- Needed: 200,000 a year of the release button that locks a drive tray's lever shut.
- Datum: axis of its 2 mm upright pin, mid-height; x right, y back; mm.
- A finger presses at x 16, from the front at y -9.1. Release within 4 mm of travel.
- Lever's hook, to be held against a 50 N pull forward: tip x 2.8, y -6.05; its front face slopes 15° forward to x 0. The hollow before it is 13 high, open to the right, and reaches forward to y -8.6.
- The hook's ramp pushes the catch to the right on closing.
- Recess: 17 high; the lever ends at x 7.5, the frame begins at x 26.1. From x -2.6 to 2.1 the lever's back lies at y -3.2, and 0.5 further back when it is pushed home.
- Return spring: coil 6 across, 4.8 inside, at x 16.2, seated at y 14.7.
- Stops on the frame: at rest, a rib's left face at x 1.4, y 7.2 to 14.7; pressed, a rib end at x 22.2, y 4.9.
- Indoor, UL 94 V-0.

The finger pushes back but the catch must move sideways, so the button rocks about its pin. The catch sits about 6.5 mm in front of the axis and overlaps the hook by 1.2 mm. It clears after about 11 degrees, which is 3.2 mm at the middle of the face.

The catch's face takes the hook's 15 degree slope. The pull then passes within about 1 mm of the pin and hardly turns the button. The catch is 11 mm high, to enter the 13 mm hollow freely.

PC-ABS V0 is tough enough. The 50 N pull acts about 7 mm from the button's 2 mm side wall, and 350 / 10.7 gives some 33 MPa there, against a yield near 55.

The face is 16 mm square and cored from behind to even 2 mm walls, with a post that centres the spring. An arm leads to the 4.6 mm hub and on to a tail, which rests against the frame's rib. The mould draws along the pin's axis, and one slide forms the cup.

The model, in build123d:

```python
"""Button. It is drawn from an origin 18.8 to the left of the pin's axis, 2.8 in front of it and 13.5 below mid-height;
the last line moves it, so that the pin's axis at mid-height becomes the origin."""

from build123d import *

HEIGHT = 27
MID = HEIGHT / 2
WALL, DRAFT, CORNER_R = 2, 0.6, 0.6  # of the mouldings
RUN_PLAY = 0.2
ROCKER = (18.8, 2.8)
ROCKER_D = 2
FACE_Y = -6.3
BACK_Y = 17.5
RIB_T = 1.2
COIL_X = 35
POST_D = 4.2
POST_L = 2.5
LEVER_H = 16
BUTTON_X = (27, 43)
BUTTON_BACK = 0.7
CATCH, CATCH_H = [(20.4, -3.67), (20.4, -4.3), (21.1, -4.9), (27.5, -4.9), (27.5, -2.2), (25.9, -2.2)], 11
HUB_D = 4.6
TAIL_X = (16.8, 20.2)
TAIL_Y = 13
ARM = [(38, BUTTON_BACK), (28.5, 3.2), (23.5, 3.2), (TAIL_X[1], 4.8), (TAIL_X[1], TAIL_Y), (TAIL_X[0], TAIL_Y),
       (TAIL_X[0], ROCKER[1]), (ROCKER[0], 0.5), (22, 0.5), (24, -0.6), (28.5, -0.6)]


def across(y):
    """The upright plane at y, drawn in x and z; it faces the front."""
    return Plane.XZ.offset(-y)


def span(u0, u1, v0, v1, mode=Mode.ADD):
    """A rectangle between its edges."""
    with Locations(((u0 + u1) / 2, (v0 + v1) / 2)):
        Rectangle(abs(u1 - u0), abs(v1 - v0), mode=mode)


def outline(points, mode=Mode.ADD):
    """A polygon through its corners, taken anticlockwise."""
    turn = sum(a[0] * b[1] - a[1] * b[0] for a, b in zip(points, points[1:] + points[:1]))
    Polygon(*(points if turn > 0 else points[::-1]), align=None, mode=mode)


def button_hollow():
    """The cup behind the button's face, with the post for its spring."""
    with BuildPart() as hollow:
        with BuildSketch(across(FACE_Y + WALL)):
            with Locations((COIL_X, MID)):
                RectangleRounded(BUTTON_X[1] - BUTTON_X[0] - 2 * WALL, LEVER_H - 2 * WALL, CORNER_R)
        extrude(amount=-BACK_Y, taper=-1)
        with BuildSketch(across(FACE_Y + WALL)):
            with Locations((COIL_X, MID)):
                Circle(POST_D / 2)
                Circle(POST_D / 2 - RIB_T, mode=Mode.SUBTRACT)
        extrude(amount=-POST_L, mode=Mode.SUBTRACT)
    return hollow.part


hollow = button_hollow()
with BuildPart() as button:
    with BuildSketch(Plane.XY.offset(MID - LEVER_H / 2)) as plan:
        span(*BUTTON_X, FACE_Y, BUTTON_BACK)
        fillet(plan.vertices().group_by(Axis.Y)[0], CORNER_R)
        outline(ARM)
        with Locations(ROCKER):
            Circle(HUB_D / 2)
    extrude(amount=LEVER_H, taper=DRAFT)
    with BuildSketch(Plane.XY.offset(MID - CATCH_H / 2)):
        outline(CATCH)
    extrude(amount=CATCH_H, taper=DRAFT)
    add(hollow, mode=Mode.SUBTRACT)
    with Locations((*ROCKER, HEIGHT)):
        Hole((ROCKER_D + RUN_PLAY) / 2, HEIGHT)

result = button.part.translate((-ROCKER[0], -ROCKER[1], -MID), transform=True)
```
